The base carries a robot arm of 25 kg payload and houses the drive of its vertical axis, on a pedestal with four M16 bolts on a 300 mm square. Measured up from the pedestal and back from the axis, it takes a reducer at 305 mm (210 pilot, twelve M10 on a 232 circle), shaft seals of 260 x 15 with its mouth at 353 and 80 x 8 at 229, a 170 mm long motor hanging from 215 mm, 104 back (110 pilot, four M8 on a 145 circle), a 30 mm stop pin standing 46 mm deep in a mouth at 268 mm, 184 back, and a connector panel 255 back, centred at 122 mm, with eight M5 screws round a 170 x 160 opening. The drive brings up to 2,940 N m and a crash puts 33 kN on the pin, 68 mm above its mouth; the base is hosed daily, the motor must come out downward, a driver must reach from below the M8 screws of the part that turns above (ten on a 302 circle, 30 degrees apart with none straight ahead or back, and two 150 ahead, 36 to either side), and 1,200 are needed a year.

The stop pin settles the material. At the mouth of its 46 mm socket the pressure is 33,000 / (30 × 46) + 6 × 33,000 × 91 / (30 × 46²) ≈ 310 MPa, about the yield of ductile iron and well above that of cast aluminium. A 64 mm wide boss surrounds the socket.

The rest is a hollow drum with a box at its rear, sand cast round one core. The drum tapers from 283 to 275 mm over a 343 mm square foot, 21 mm thick along its middle and 15 mm at the bolts, with 6 mm walls. The foot's top leans by 1.5 degrees for draft. On that raw slope a 24 mm M16 head would gape by 0.6 mm and bend its bolt, so each bolt has a flat spot face, 15 mm above the pedestal. It is 48 mm across and runs out over the foot's corner; 34 mm would do for head and washer, but would leave a lip only 0.6 mm thick at the foot's side. An opening in the floor lets the motor out, and a recess round it takes a closing plate.

The motor hangs from a 14 mm deck with grease above it. Its M8 holes run about 19 mm deep, so 7 mm bosses on the deck keep the two inner ones blind. Seats for reducer and seals are bored from above in line, and the motor's seat from below. The paint leaves seats and threads bare.

The part in build123d (millimetres):

```python
"""Base."""

import math
from collections import namedtuple
from functools import cache
from build123d import *

X, Y, Z = Vector(1, 0, 0), Vector(0, 1, 0), Vector(0, 0, 1)
J2_AHEAD = 75
J2_HEIGHT = 650
ARM_LENGTH = 905
J4_RISE = 120
LEAN, DROOP, SPIN = 18, 46, -34
POSE = {"J1": 0, "J2": LEAN, "J3": DROOP - LEAN, "J4": 0, "J5": 90 - DROOP, "J6": SPIN}
STOCK, DRAFT, PRINT = 3, 1.5, 30  # machining stock, degrees of draft, length of a core print
LEAD_IN = 0.5
PITCH = {3: 0.5, 4: 0.7, 5: 0.8, 6: 1, 8: 1.25, 10: 1.5, 12: 1.75}
CLEARANCE = {3: 3.4, 4: 4.5, 5: 5.5, 6: 6.6, 8: 9, 10: 11, 12: 13.5, 16: 18}
COUNTERBORE = {3: 6.5, 4: 8, 5: 9.5, 6: 12, 8: 15, 10: 18, 12: 20, 16: 34}
PLUGS = {10: (1, 8, 5), 16: (1.5, 10, 8)}  # DIN 906, by thread: pitch, length, key
Motor = namedtuple("Motor", "name square corner flange pilot pcd screw stator brake cap cap_d rotor shaft reach key end_screw")
BIG_MOTOR = Motor("Waist", 130, 164, 14, 110, 145, 8, 98, 40, 32, 70, 66, 22, 40, 25, 8)
MOTOR_PILOT = 3
Gear = namedtuple("Gear", "module teeth width bore hub length")
BIG_PINION, BIG_WHEEL = Gear(2, 23, 21, 22, 36, 32.5), Gear(2, 81, 16, 72, 136, 8)
Drive = namedtuple("Drive", "name flange pilot case_pcd case_screw carrier out_pcd out_screw seal sleeve_seal ratio motor pinion wheel outlet")
BIG_DRIVE = Drive("Main", 250, 210, 232, 10, 180, 140, 12, (230, 260, 15), (60, 80, 8), 36.75, BIG_MOTOR, BIG_PINION, BIG_WHEEL, 180)
CASE_SCREWS = 12
MOTOR_FACE = -90
DECK = -76
CASE_BACK = -36
CASE_PILOT = -8
RIM = 48
DECK_BOSS = (20, 7)  # keeps a motor's screw holes out of the grease: diameter, height
PORT_LEVEL = -19
DRAIN = 5
BARRIER_LEVEL = 26  # the plug of the room between the reducer's seal and the outer one
FOOT, FOOT_HEIGHT, FOOT_CORNER, ANCHOR_PITCH = 343, 21, 20, 300
ANCHOR_SEAT = (48, 15)  # the flat under an M16 head, which runs out over the foot's corner: diameter, height
J1_SEAT, BASE_WALL, BASE_FLOOR, BASE_FOOT_D, BASE_NECK_D, BASE_WAIST = 305, 6, 24, 283, 275, 225
BASE_REAR, BASE_BOX_HALF = -255, 115
BASE_BOX = [(-248, 18, 12), (-60, 18, 12), (-60, 244, 12), (-244, 216, 16)]
BASE_BOX_ROOM = [(-230, 36, 12), (-60, 36, 12), (-60, 201, 12), (-230, 201, 12)]
FLOOR_PLATE = [(0, 0, 112), (-120, 0, 112)]
FLOOR_PLATE_SEAT = 11
FLOOR_SCREW_INSET = 7
FLOOR_LEDGE = 20
PANEL_HEIGHT = 122
PANEL_OPENING = [(-75, -70, 10), (75, -70, 10), (75, 70, 10), (-75, 70, 10)]
PANEL_SCREWS = [(u, v) for u in (-94, 0, 94) for v in (-90, 0, 90) if u or v]
J1_STOP_RADIUS, STOP_PIN, STOP_SOCKET = 184, (30, 146), (64, 268, 46)  # pin: diameter, length; its socket: width of the boss, height of the mouth, depth
BRACKET_SCREWS = [(150, 36), (150, -36)]
J1_INLET = (143, 240)  # the face of its boss, and its height
TABLE_PCD = 302
TABLE_SCREWS = 12
J2_SEAT = 77
ARM_INNER_FACE = 108
SHOULDER_LEDGE = 143
J3_SEAT = 44
ROOT = Rot(0, 0, 180)
ARM = ROOT * Pos(J2_AHEAD, 0, J2_HEIGHT) * Rot(0, LEAN - 90, 0)
ELBOW = ARM * Pos(ARM_LENGTH, 0, 0) * Rot(0, 90 + POSE["J3"], 0)
FORE = ELBOW * Pos(0, 0, J4_RISE)


def frame(at, up, ahead=None):
    """A place with its Z along up."""
    return Plane(origin=at, z_dir=up, x_dir=ahead).location


def point(place, x=0, y=0, z=0):
    return (place * Pos(x, y, z)).position


def way(place, direction=Z):
    return point(place, *direction) - place.position


def polar(radius, angle, about=(0, 0)):
    return about[0] + radius * math.cos(math.radians(angle)), about[1] + radius * math.sin(math.radians(angle))


def circle_of(count, pcd, start=0):
    return [polar(pcd / 2, start + 360 * k / count) for k in range(count)]


def corners(x, y):
    return [(x, y), (-x, y), (-x, -y), (x, -y)]


def on(place, spots, z=0):
    return [point(place, u, v, z) for u, v in spots]


def on_level(z, spots):
    return [Vector(s[0], s[1], z) for s in spots]


def grown(circles, by):
    return [(u, v, r + by) for u, v, r in circles]


def round_about(spots, radius):
    return [(u, v, radius) for u, v in spots]


def along_rim(circles, angles, inset):
    """Screw places on a cover's rim."""
    return [polar(circles[k][2] - inset, angle, circles[k]) for k, some in angles for angle in some]


def outline(circles):
    """The face that a band round the circles encloses."""
    if len(circles) == 1:
        return Face(Wire.make_circle(circles[0][2], Plane((*circles[0][:2], 0))))
    if sum(a[0] * b[1] - a[1] * b[0] for a, b in zip(circles, circles[1:] + circles[:1])) < 0:
        circles = circles[::-1]
    pairs = list(zip(circles, circles[1:] + circles[:1]))
    normals = [math.degrees(math.atan2(b[1] - a[1], b[0] - a[0]) - math.acos((a[2] - b[2]) / math.dist(a[:2], b[:2]))) for a, b in pairs]
    edges = []
    for (a, b), before, after in zip(pairs, normals[-1:] + normals, normals):
        edges.append(Edge.make_three_point_arc(*(polar(a[2], angle, a) for angle in (before, before + (after - before) % 360 / 2, after))))
        edges.append(Edge.make_line(polar(a[2], after, a), polar(b[2], after, b)))
    return Face(Wire(edges))


def half_section(profile):
    """The face to revolve about Z, from corners (diameter, z); a third number chamfers that corner."""
    spots, rim = [Vector(c[0] / 2, 0, c[1]) for c in profile], []
    for corner, before, here, after in zip(profile, spots[-1:] + spots, spots, spots[1:] + spots):
        rim += [here + (other - here).normalized() * corner[2] for other in (before, after)] if len(corner) > 2 else [here]
    return Face(Wire.make_polygon(rim))


def drum(circles, y0, y1, edge=0, crown=None):
    """A drafted boss from y0 to y1, with its far edge rounded; crown is its far outline where it slopes more than the draft."""
    with BuildPart() as boss:
        foot = Plane.XZ.offset(-y0) * outline(circles)
        if crown:
            loft([foot, Plane.XZ.offset(-y1) * outline(crown)], ruled=True)
        else:
            foot = foot if foot.normal_at().Y * (y1 - y0) > 0 else Plane.XZ.offset(-y0) * Rot(180, 0, 0) * outline([(u, -v, r) for u, v, r in circles])
            extrude(foot, abs(y1 - y0), taper=DRAFT)
        if edge:
            fillet(boss.faces().sort_by(Axis.Y)[-1 if y1 > y0 else 0].edges(), edge)
    return boss.part


Cut = namedtuple("Cut", "kind up spots d depth above extra", defaults=(0, 0, 0, None))
OUTLINED = ("recess", "groove", "slot")


def faced(up, at, spigot=0, height=0, across=2600):
    """A face right across the piece, or across a diameter; it may leave a round spigot of that height standing."""
    return Cut("face", up, [Vector(at)], spigot, height, 60, across)


def recessed(up, spots, radii, above):
    """A flat floor inside the outline round some circles."""
    return Cut("recess", up, spots, above=above, extra=radii)


def bored(up, spots, d, depth):
    return Cut("bore", up, spots, d, depth)


def seat(up, spots, d, depth):
    """An H7 bore with a lead-in."""
    return Cut("seat", up, spots, d, depth)


def spot_faced(up, spots, d, above):
    return Cut("bore", up, spots, d, 0, above)


def drilled(up, spots, d, depth):
    return Cut("drill", up, spots, d, depth)


def reamed(up, spots, d, depth):
    return Cut("ream", up, spots, d, depth)


def tapped(up, spots, size, depth, pitch=None):
    return Cut("tap", up, spots, size, depth, extra=pitch or PITCH[size])


Port = namedtuple("Port", "mouth depth size", defaults=(0, 10))
PORT_START, PLUG_SUNK = 2, 1


def radial_port(place, angle, level, skin, inner=None):
    return Port(place * frame((*polar(skin, angle), level), polar(1, angle)), skin - inner if inner else 0)


def port_cuts(ports):
    cuts = []
    for mouth, depth, size in ports:
        (pitch, length, _), up, start = PLUGS[size], way(mouth), [point(mouth, z=PORT_START)]
        through = 0 < depth < length + 8
        cuts.append(tapped(up, start, size, PORT_START + (depth if through else PLUG_SUNK + length) + 2 * pitch, pitch))
        if depth and not through:
            cuts.append(drilled(up, start, size - 2, PORT_START + depth))
    return cuts


def pilot_hole(cut):
    """Diameter and full depth of the drilling for a hole."""
    if cut.kind == "tap":
        return round((cut.d - cut.extra) * 20) / 20, cut.depth + 3 * cut.extra
    return (cut.d - 0.2, cut.depth + 1.5) if cut.kind == "ream" else (cut.d, cut.depth)


def cut_away(cut):
    """What one feature takes off, about its own mouth."""
    with BuildPart() as chip:
        if cut.kind in OUTLINED:
            local = [Plane(frame(cut.spots[0], cut.up)).to_local_coords(s) for s in cut.spots]
            circles = [(s.X, s.Y, r) for s, r in zip(local, cut.extra)]
            if cut.kind == "recess":
                extrude(outline(circles), cut.above, Z)
            elif cut.kind == "slot":
                extrude(outline(circles), cut.depth, -Z)
            else:
                extrude(outline(grown(circles, cut.d)) - outline(circles), cut.depth, -Z)
            return chip.part
        if cut.kind == "face":
            inner = [(0, cut.depth), (cut.d, cut.depth, 2 * LEAD_IN), (cut.d, 0)] if cut.d else [(0, 0)]
            profile = [*inner, (cut.extra, 0), (cut.extra, cut.above), (0, cut.above)]
        elif cut.kind == "seat":
            profile = [(0, 0), (cut.d + 2 * LEAD_IN, 0), (cut.d, -LEAD_IN), (cut.d, -cut.depth), (0, -cut.depth)]
        elif cut.kind in ("bore", "undercut"):
            profile = [(0, cut.above), (cut.d, cut.above), (cut.d, -cut.depth), (0, -cut.depth)]
        else:
            d, depth = pilot_hole(cut)
            below = [(d, -cut.depth), (d, -depth)] if depth > cut.depth else []
            profile = [(0, 0), (cut.d, 0), (cut.d, -cut.depth), *below, (0, -depth - 0.3 * d)]
        revolve(half_section(profile), Axis.Z)
    return chip.part


def machine(cuts):
    """Takes the features off the part that is being built, one after the other."""
    for cut in cuts:
        chip = cut_away(cut)
        with Locations([frame(s, cut.up) for s in (cut.spots[:1] if cut.kind in OUTLINED else cut.spots)]):
            add(chip, mode=Mode.SUBTRACT)


J1_FRAME = frame((0, 0, J1_SEAT), Z, -X)  # X points from the axis to the motor
CENTRE = [(0, 0)]


def centres(pinion, wheel):
    return pinion.module * (pinion.teeth + wheel.teeth) / 2


def motor_holes(motor):
    return circle_of(4, motor.pcd, 45)


def motor_pad(motor):
    """Corners of the face that is milled for a motor's flange."""
    wide, narrow = motor.square / 2 - 8, round(math.sqrt(motor.corner ** 2 - motor.square ** 2) / 2) - 5
    return sorted(corners(wide, narrow) + corners(narrow, wide), key=lambda spot: math.atan2(*spot))


def motor_place(drive, joint):
    return joint * Pos(centres(drive.pinion, drive.wheel), 0, MOTOR_FACE)


def case_holes(drive):
    return circle_of(CASE_SCREWS, drive.case_pcd, 15)


def drain_hole(drive):
    return [polar(drive.case_pcd / 2, drive.outlet)]


def grease_outlet(drive, joint, skin):
    """Grease goes in behind the reducer, passes its discs and both bearings, and comes out here."""
    return radial_port(joint, drive.outlet, PORT_LEVEL, skin, drive.case_pcd / 2 - DRAIN / 2 - 1)


def barrier_inlet(drive, joint, angle, skin):
    """The room behind the outer seal is pumped full of food-grade grease, until it comes out under the lip, which faces the water."""
    return radial_port(joint, angle, BARRIER_LEVEL, skin, drive.flange / 2)


def gear_chamber(drive, joint):
    """The cored room for reducer and spur pair, with the holes in its deck."""
    mouth, waist, hole = drive.flange - 4, drive.pilot - 2 * STOCK, drive.sleeve_seal[0] - 2
    reach = centres(drive.pinion, drive.wheel)
    with BuildPart() as room:
        revolve(half_section([(0, RIM + PRINT), (mouth - 3, RIM + PRINT), (mouth + 1, STOCK, 2), (waist, STOCK), (waist, DECK, 4),
                              (hole, DECK), (hole, MOTOR_FACE - 10), (0, MOTOR_FACE - 10)]), Axis.Z)
        with Locations((reach, 0, MOTOR_FACE - 10)):
            Cylinder(drive.pinion.module * (drive.pinion.teeth / 2 + 1) + 5, CASE_BACK + 12 - MOTOR_FACE, align=(Align.CENTER, Align.CENTER, Align.MIN))
    return joint * room.part


def deck_bosses(drive, joint):
    d, height = DECK_BOSS
    boss = Solid.make_cone(d / 2 + 2, d / 2 - 2, height + 1)
    return [motor_place(drive, joint) * Pos(u, v, DECK - MOTOR_FACE - 1) * boss for u, v in motor_holes(drive.motor) if u < 0]


def housing_cuts(drive, joint):
    """Seats for outer seal, reducer and sleeve seal from one side, and for the motor from the other."""
    up, motor, mount = way(joint), drive.motor, motor_place(drive, joint)
    sleeve, sleeve_seat, sleeve_width = drive.sleeve_seal
    return [seat(up, on(joint, CENTRE, RIM), drive.seal[1], drive.seal[2]),
            bored(up, on(joint, CENTRE, RIM - drive.seal[2]), drive.flange + 3, RIM - drive.seal[2] - STOCK),
            spot_faced(up, on(joint, CENTRE), drive.flange + 3, STOCK),
            seat(up, on(joint, CENTRE), drive.pilot, 1 - CASE_PILOT),
            seat(up, on(joint, CENTRE, DECK), sleeve_seat, sleeve_width),
            tapped(up, on(joint, case_holes(drive)), drive.case_screw, 2 * drive.case_screw + 2.5),
            drilled(up, on(joint, drain_hole(drive)), DRAIN, -PORT_LEVEL),
            recessed(-up, on(mount, motor_pad(motor)), [11] * 8, 2 * STOCK),
            bored(-up, on(joint, CENTRE, MOTOR_FACE - STOCK), sleeve + 4, DECK - MOTOR_FACE),
            seat(-up, on(mount, CENTRE), motor.pilot, MOTOR_PILOT + 1),
            tapped(-up, on(mount, motor_holes(motor)), motor.screw, DECK - MOTOR_FACE - 0.5)]


Clamp = namedtuple("Clamp", "body link foot pillar bore")
PILLAR_SEAT = MOTOR_FACE - 1
CLAMPS = {"base": Clamp("base", ROOT, frame((-20, 64, J1_SEAT + PILLAR_SEAT), -Z, -X), 100, 20),
          "turret low": Clamp("turret", ROOT, frame((-10, J2_SEAT + PILLAR_SEAT, 570), -Y, Z), 30, 20),
          "turret high": Clamp("turret", ROOT, frame((-6, J2_SEAT + PILLAR_SEAT, 640), -Y, Z), 40, 17),
          "arm low": Clamp("arm", ARM, frame((100, SHOULDER_LEDGE, 28), Y, X), 30, 17),
          "arm high": Clamp("arm", ARM, frame((700, ARM_INNER_FACE + 20, 32), Y, X), 15, 17),
          "elbow": Clamp("elbow", ELBOW, frame((12, J3_SEAT + PILLAR_SEAT, 58), -Y, Z), 120, 17),
          "elbow rear": Clamp("elbow", ELBOW, frame((-40, J3_SEAT + PILLAR_SEAT, 62), -Y, Z), 15, 14),
          "forearm": Clamp("forearm", FORE, frame((420, -48, 13), Y, X), 30, 14),
          "hose": Clamp("forearm", FORE, frame((668, 81, 32), Y, X), 15, 6)}


def clamp_cuts(body):
    feet = [clamp.foot for clamp in CLAMPS.values() if clamp.body == body]
    return [cut for foot in feet for cut in (spot_faced(way(foot), [foot.position], 15, STOCK + 1), tapped(way(foot), [foot.position], 6, 9))]


PANEL_FRAME = frame((BASE_REAR, 0, PANEL_HEIGHT), -X, -Y)
ANCHORS, FOOT_DOWELS = corners(ANCHOR_PITCH / 2, ANCHOR_PITCH / 2), corners(115, 155)
FLOOR_MIDDLE = [tuple((a + b) / 2 for a, b in zip(*FLOOR_PLATE))]
FLOOR_SCREWS = along_rim(FLOOR_PLATE + FLOOR_MIDDLE, [(0, range(-90, 91, 30)), (2, [90]), (1, range(90, 271, 30)), (2, [270])], FLOOR_SCREW_INSET)
TABLE_HOLES = [spot for spot in circle_of(TABLE_SCREWS, TABLE_PCD) if abs(spot[1]) > 1]
ROOF_WAYS = [(x, y) for x, y in TABLE_HOLES if x < 0 and abs(y) < BASE_BOX_HALF]
FOOT_WAYS = [spot for spot in TABLE_HOLES + BRACKET_SCREWS if spot not in ROOF_WAYS]
BASE_PORTS = [Port(frame((0, *J1_INLET), Y), 12), grease_outlet(BIG_DRIVE, J1_FRAME, BASE_NECK_D / 2), barrier_inlet(BIG_DRIVE, J1_FRAME, 90, BASE_NECK_D / 2)]
ROOF_PORTS = [Port(frame((x, y, 244), Z), 36, 16) for x, y in ROOF_WAYS]
STOP_MOUTH = Vector(-J1_STOP_RADIUS, 0, STOP_SOCKET[1])
PIN_SCREW = frame(STOP_MOUTH - Z * 15, -X, Y)
BASE_JIG_CUTS = [*port_cuts(BASE_PORTS + ROOF_PORTS), tapped(-X, on(PIN_SCREW, CENTRE, STOP_SOCKET[0] / 2 + 1), 8, 22)]
BASE_CUTS = [faced(-Z, (0, 0, 0)),
             recessed(-Z, on_level(FLOOR_PLATE_SEAT, FLOOR_PLATE), [c[2] + 2 for c in FLOOR_PLATE], FLOOR_PLATE_SEAT),
             tapped(-Z, on_level(FLOOR_PLATE_SEAT, FLOOR_SCREWS), 5, 7.5),
             drilled(-Z, on_level(0, ANCHORS), CLEARANCE[16], FOOT_HEIGHT),
             spot_faced(Z, on_level(ANCHOR_SEAT[1], ANCHORS), ANCHOR_SEAT[0], STOCK + 1),  # the raw top leans by the draft
             reamed(-Z, on_level(0, FOOT_DOWELS), 8, FOOT_HEIGHT),
             drilled(-Z, on_level(0, FOOT_WAYS), COUNTERBORE[8], 2 * FOOT_HEIGHT),
             tapped(-Z, on_level(0, corners(88, 154)), 12, FOOT_HEIGHT),  # for the eyebolts by which the robot is slung
             faced(Z, point(J1_FRAME, z=RIM)),
             *housing_cuts(BIG_DRIVE, J1_FRAME), *clamp_cuts("base"),
             spot_faced(Z, [STOP_MOUTH], STOP_PIN[0] + 14, STOCK + 1),
             seat(Z, [STOP_MOUTH], STOP_PIN[0], STOP_SOCKET[2]),
             faced(-X, PANEL_FRAME.position),
             tapped(-X, on(PANEL_FRAME, PANEL_SCREWS), 5, 7)]


@cache
def base_outside():
    top, half, lean = J1_SEAT + RIM + STOCK, FOOT / 2, FOOT / 2 * math.tan(math.radians(DRAFT))
    with BuildPart() as base:
        with BuildSketch(Plane.XY.offset(-20)) as plan:
            Polygon((half, 0), (half - lean, half), (lean - half, half), (-half, 0), (lean - half, -half), (half - lean, -half), align=None)
            fillet(plan.vertices().filter_by(lambda v: abs(v.Y) > 1), FOOT_CORNER)
        extrude(amount=60)
        with BuildSketch(Plane.YZ):
            Polygon((0, -1.8 * STOCK), (half, -2), (half, FOOT_HEIGHT - lean), (0, FOOT_HEIGHT), (-half, FOOT_HEIGHT - lean), (-half, -2), align=None)
        extrude(amount=FOOT, both=True, mode=Mode.INTERSECT)
        with BuildSketch(Plane.XZ) as side:
            Polygon((0, 10), (half - 12, 10), (half - 12, FOOT_HEIGHT + 1), (BASE_FOOT_D / 2, FOOT_HEIGHT + 11), (BASE_NECK_D / 2, BASE_WAIST), (BASE_NECK_D / 2, top), (0, top), align=None)
            fillet(side.vertices().filter_by_position(Axis.Y, FOOT_HEIGHT + 5, BASE_WAIST), 25)
        revolve(axis=Axis.Z)
        add(drum([(0, J1_INLET[1], 13)], BASE_NECK_D / 2 - BASE_WALL, J1_INLET[0], 2))
        width, mouth, depth = STOP_SOCKET
        rear, crest = 6 - J1_STOP_RADIUS - width / 2, mouth + STOCK - 6
        boss = round_about([(rear, crest), (-120, crest), (-120, mouth - depth), (rear, mouth - depth)], 6)
        for sign in (1, -1):
            add(drum(BASE_BOX, 0, sign * BASE_BOX_HALF, 8))
            add(drum(boss, 0, sign * width / 2, 3))
    return base.part


@cache
def base_room():
    roof = J1_SEAT + MOTOR_FACE - STOCK
    low, high = BASE_FOOT_D - 2 * BASE_WALL, BASE_NECK_D - 2 * BASE_WALL
    with BuildPart() as room:
        revolve(half_section([(0, BASE_FLOOR), (low, BASE_FLOOR, 6), (high, roof, 6), (0, roof)]), Axis.Z)
        for sign in (1, -1):
            add(drum(BASE_BOX_ROOM, 0, sign * (BASE_BOX_HALF - BASE_WALL), 6))
        extrude(Pos(0, 0, -PRINT) * outline(grown(FLOOR_PLATE, -FLOOR_LEDGE)), PRINT + BASE_FLOOR + 10, Z)
        extrude(PANEL_FRAME * Pos(0, 0, PRINT) * outline(PANEL_OPENING), PRINT + 25, X)
        add(gear_chamber(BIG_DRIVE, J1_FRAME))
        revolve(half_section([(0, J1_SEAT + DECK), (high + 1, J1_SEAT + DECK, 4), (high + 1, J1_SEAT + CASE_BACK + 4, 4), (0, J1_SEAT + CASE_BACK + 4)]), Axis.Z)
        add(deck_bosses(BIG_DRIVE, J1_FRAME), mode=Mode.SUBTRACT)
    return room.part


with BuildPart() as base:
    add(base_outside())
    add(base_room(), mode=Mode.SUBTRACT)
    machine(BASE_CUTS + BASE_JIG_CUTS)

result = base.part
```
